Closing the top of a gripper's cylinder, this cap also guides the piston, whose 33 mm guide ring runs between Z 7 and 22.3 and whose crown rises to Z 23.5, measured from the centre of the joint with the housing. The housing offers M4 threads at X ±14.3, Y ±17, 2 mm pins 4 mm high at ±16, −12.5, and air passages at ±18, 12; the left passage must feed the room above the piston, and both need an M4 connection on top. A 1 mm rubber gasket, 46.6 across with 7.6 mm ears round the passages and a 36 mm bore, trimmed to 43.2 along X and 41.2 along Y, lies in the joint and wants a quarter of squeeze; pressure is 6.5 bar, the housing's channel, in which the cap stands, is 44.5 mm wide along X, the machine leaves 45 along X, 48 along Y and 30 in height, and 800 caps are needed a year.

The pressure inside the gasket lifts the cap with 0.65 x 1,018 = 662 N, about 165 N for each M4 screw. That is light work, so the room decides the shape: a block 44 x 42 x 26 in 7075-T6, milled from three sides and hard anodised. The 33 mm bore is lapped afterwards as the ring's track.

The bore is 24 deep, which clears the crown by 0.5 and leaves a 2 mm roof. As a clamped plate the roof sees 0.75 x 0.65 x 16.5² / 2² = 33 MPa.

A recess 0.75 deep sets the gasket's squeeze. Opening air crosses to a scallop in the bore's side, which also carries it past the guide ring.

The top ports sit at Y 9.3. Straight above the passages, at Y 12, their threads would come within 0.1 mm of the screw pockets, so the risers slant.

The part in FreeCAD (millimetres):

```python
"""Spring cap. Origin: the middle of the face that stands on the housing."""

from math import radians, tan
import FreeCAD as App
import Part
from FreeCAD import Vector

PITCH = {2: 0.4, 2.5: 0.45, 3: 0.5, 4: 0.7, 5: 0.8}
DRILL_POINT = 140
EDGE_BREAK = 0.3
WIDTH = 42
BORE_LEAD, BORE_LEAD_ANGLE = 0.8, 30
DOWEL_CHIP_ROOM, DOWEL_LEAD_IN = 0.7, 0.2
PIN_X = 16
PIN_Y = -12.5
PIN_D = 2
PIN_DEPTH = 4
CAP_PIN_HOLE_D = PIN_D + 0.02
PASSAGE_D = 2.5
RISER_X, DIRECT_PORT_Y = 18, 9.3
RISER_Y = 12  # the risers cross the cap's joint where the gasket is widest
PLUG_TAP = (4, 5.5, 7)  # metric size, depth of the thread, depth of the core hole
CAP_LENGTH, CAP_HEIGHT, CAP_CORNER = 44, 26, 0.4
CAP_SCREW_X, CAP_SCREW_Y, CAP_SCREW_HOLE_D = 14.3, 17, 4.3
POCKET_WIDTH, POCKET_FLOOR = 8.3, 12
CAP_BORE_D, CAP_BORE_DEPTH = 33, 24  # H8, the track of the piston's guide ring
GASKET_SEAT_D, GASKET_SEAT_DEPTH = 48, 0.75
CAP_INLET_X, CAP_INLET_HEIGHT = -19.2, 8.3
SCALLOP_D, SCALLOP_X = 6, -16.5  # leads the opening air in, and past the guide ring
GASKET_SEAT_EAR_D = 10
UP, DOWN = Vector(0, 0, 1), Vector(0, 0, -1)


def pair(x, y):
    return [(-x, y), (x, y)]


def four(x, y):
    return [(-x, -y), (x, -y), (x, y), (-x, y)]


def core_d(d):
    """Tap drill for a coarse thread."""
    return round(d - PITCH[d], 2)


def pilot_d(d):
    """Drill before a reamer."""
    return round(d - 0.2, 1)


def point_length(d):
    return d / 2 / tan(radians(DRILL_POINT / 2))


# Holes start at their mouth and run along way, into the material
def flat_hole(mouth, way, d, depth):
    return Part.makeCylinder(d / 2, depth, mouth, way)


def drilled_hole(mouth, way, d, depth):
    point = Part.makeCone(d / 2, 0, point_length(d), mouth + way * depth, way)
    return [flat_hole(mouth, way, d, depth), point]


def countersink(mouth, way, d, down_to):
    return Part.makeCone(d / 2, down_to / 2, (d - down_to) / 2, mouth, way)


def lead_in(mouth, way, d, size):
    return countersink(mouth, way, d + 2 * size, d - 0.2)


def tapped_hole(mouth, way, tap):
    d, thread, drilled = tap
    return drilled_hole(mouth, way, core_d(d), drilled) + [
        flat_hole(mouth, way, d, thread),
        lead_in(mouth, way, d, 0.1),
    ]


def dowel_hole(mouth, way, d, depth):
    return drilled_hole(mouth, way, pilot_d(d), depth + DOWEL_CHIP_ROOM) + [
        flat_hole(mouth, way, d, depth),
        lead_in(mouth, way, d, DOWEL_LEAD_IN),
    ]


def bore_lead_in(mouth, way, d):
    """Leads a seal or a guide ring into its bore."""
    return Part.makeCone(d / 2 + BORE_LEAD * tan(radians(BORE_LEAD_ANGLE)), d / 2, BORE_LEAD, mouth, way)


def cap_riser(x):
    """Start, direction and length of the slanted drilling from the cap's joint to the bottom of a direct port."""
    start = Vector(x, RISER_Y, GASKET_SEAT_DEPTH)
    way = Vector(x, DIRECT_PORT_Y, CAP_HEIGHT - PLUG_TAP[2]) - start
    length = way.Length + 0.5
    way.normalize()
    return start, way, length


def screw_pocket(x, y):
    """Round towards the middle of the cap, open at its side."""
    r = POCKET_WIDTH / 2
    out = 1 if y > 0 else -1
    left, right = Vector(x - r, y, POCKET_FLOOR), Vector(x + r, y, POCKET_FLOOR)
    outwards = Vector(0, out * POCKET_WIDTH, 0)
    round_end = Part.Arc(left, Vector(x, y - out * r, POCKET_FLOOR), right).toShape()
    sides = Part.makePolygon([right, right + outwards, left + outwards, left])
    profile = Part.Face(Part.Wire([round_end] + sides.Edges))
    return profile.extrude(Vector(0, 0, CAP_HEIGHT - POCKET_FLOOR))


x, y, c = CAP_LENGTH / 2, WIDTH / 2, CAP_CORNER
corners = [
    (-x + c, -y), (x - c, -y), (x, -y + c), (x, y - c),
    (x - c, y), (-x + c, y), (-x, y - c), (-x, -y + c),
]
plan = Part.makePolygon([Vector(px, py, 0) for px, py in corners + corners[:1]])
cap = Part.Face(plan).extrude(Vector(0, 0, CAP_HEIGHT))

# Screw pockets
for x, y in four(CAP_SCREW_X, CAP_SCREW_Y):
    cap = cap.cut(screw_pocket(x, y))
cap = cap.removeSplitter()
cap = cap.makeChamfer(EDGE_BREAK, [e for e in cap.Edges if e.CenterOfMass.z > CAP_HEIGHT - 0.01])
holes = [
    flat_hole(Vector(x, y, POCKET_FLOOR), DOWN, CAP_SCREW_HOLE_D, POCKET_FLOOR)
    for x, y in four(CAP_SCREW_X, CAP_SCREW_Y)
]

# Direct ports with their risers, and the cross drilling for the opening air
for x, y in pair(RISER_X, DIRECT_PORT_Y):
    holes += tapped_hole(Vector(x, y, CAP_HEIGHT), DOWN, PLUG_TAP)
    start, way, length = cap_riser(x)
    holes += drilled_hole(start - way, way, PASSAGE_D, length + 1)
inlet = Vector(CAP_INLET_X, WIDTH / 2, CAP_INLET_HEIGHT)
holes += tapped_hole(inlet, Vector(0, -1, 0), PLUG_TAP)
holes += drilled_hole(inlet, Vector(0, -1, 0), PASSAGE_D, WIDTH / 2)

# Gasket seat, pin holes and the room for the piston's cup
holes.append(flat_hole(Vector(0, 0, 0), UP, GASKET_SEAT_D, GASKET_SEAT_DEPTH))
for x, y in pair(RISER_X, RISER_Y):
    holes.append(flat_hole(Vector(x, y, 0), UP, GASKET_SEAT_EAR_D, GASKET_SEAT_DEPTH))
for x, y in pair(PIN_X, PIN_Y):
    holes += dowel_hole(Vector(x, y, GASKET_SEAT_DEPTH), UP, CAP_PIN_HOLE_D, PIN_DEPTH)
seat = Vector(0, 0, GASKET_SEAT_DEPTH)
holes.append(flat_hole(seat, UP, CAP_BORE_D, CAP_BORE_DEPTH - GASKET_SEAT_DEPTH))
holes.append(bore_lead_in(seat, UP, CAP_BORE_D))
holes.append(flat_hole(Vector(SCALLOP_X, 0, 0), UP, SCALLOP_D, CAP_BORE_DEPTH))

for hole in holes:
    cap = cap.cut(hole)

result = cap.removeSplitter()
Part.show(result)
```
